This is one layer of a servo motor's stator core. The finished core is 110 mm long, 160 mm outside to suit its frame, and surrounds an eight-pole rotor 94 mm across.

Twelve coils sit on twelve teeth. Moulded caps at the core's ends fix the tooth: 14 mm wide, with the coil space between 50.5 and 71 mm from the shaft axis, measured along the tooth's centreline. Each cap has a 2.9 mm peg on that centreline at radius 75.5. A 2.6 mm winding needle enters every slot from the bore.

Each tooth carries about 2.1 mWb at peak, alternating at 100 Hz at rated speed and 200 Hz at most. Expect 3,000 motors a year.

At 660,000 a year a progressive die is the clear choice, with whole rings so that the core needs no joints. I use M400-50A, 0.5 mm thick: 220 layers make 110 mm.

The bore is 96, which leaves 1 mm of air round the rotor. A 14 mm tooth carries 2.1 mWb / (14 × 110 mm) = 1.4 T. The yoke is thinnest behind the middle of a slot, at 6.5 mm; it runs nearer saturation than the tooth, and a deeper slot would cost flux there.

Slot mouths are 3.5 wide, so the 2.6 needle has 0.45 each side. The tooth's shoes are 3.0 thick at the slot's inner corner and grow toward the mouth. Twelve 3 mm holes take the caps' pegs with 0.1 play. All layers are alike and need no keying feature, since the slots themselves line them up.

The part in CadQuery (millimetres):

```python
"""Lamination."""

from math import cos, radians, sin
import cadquery as cq

STATOR_D, STATOR_BORE = 160, 96
LAYER_T = 0.5
TEETH, TOOTH_W, SHOE_R, YOKE_R, SLOT_MOUTH = 12, 14, 50.5, 71, 3.5
PEG_R = 75.5
PEG_HOLE_D = 3


def slot_outline():
    """One stator slot along +x, with its mouth."""
    c, s = cos(radians(180 / TEETH)), sin(radians(180 / TEETH))
    side = [(x * c + TOOTH_W / 2 * s, TOOTH_W / 2 * c - x * s) for x in (SHOE_R, YOKE_R)]
    lip = (SHOE_R - SLOT_MOUTH / 2 * s) / c
    lower = [(STATOR_BORE / 2 - 3, -SLOT_MOUTH / 2), (lip, -SLOT_MOUTH / 2), *side]
    return [*lower, (YOKE_R / c, 0), *[(x, -y) for x, y in reversed(lower)]]


slot = cq.Workplane("XY").polyline(slot_outline()).close().extrude(LAYER_T).val()

result = (
    cq.Workplane("XY")
    .circle(STATOR_D / 2)
    .circle(STATOR_BORE / 2)
    .polarArray(PEG_R, 0, 360, TEETH)
    .circle(PEG_HOLE_D / 2)
    .extrude(LAYER_T)
)
for i in range(TEETH):
    result = result.cut(
        cq.Workplane(obj=slot).rotate((0, 0, 0), (0, 0, 1), (i + 0.5) * 360 / TEETH)
    )
```
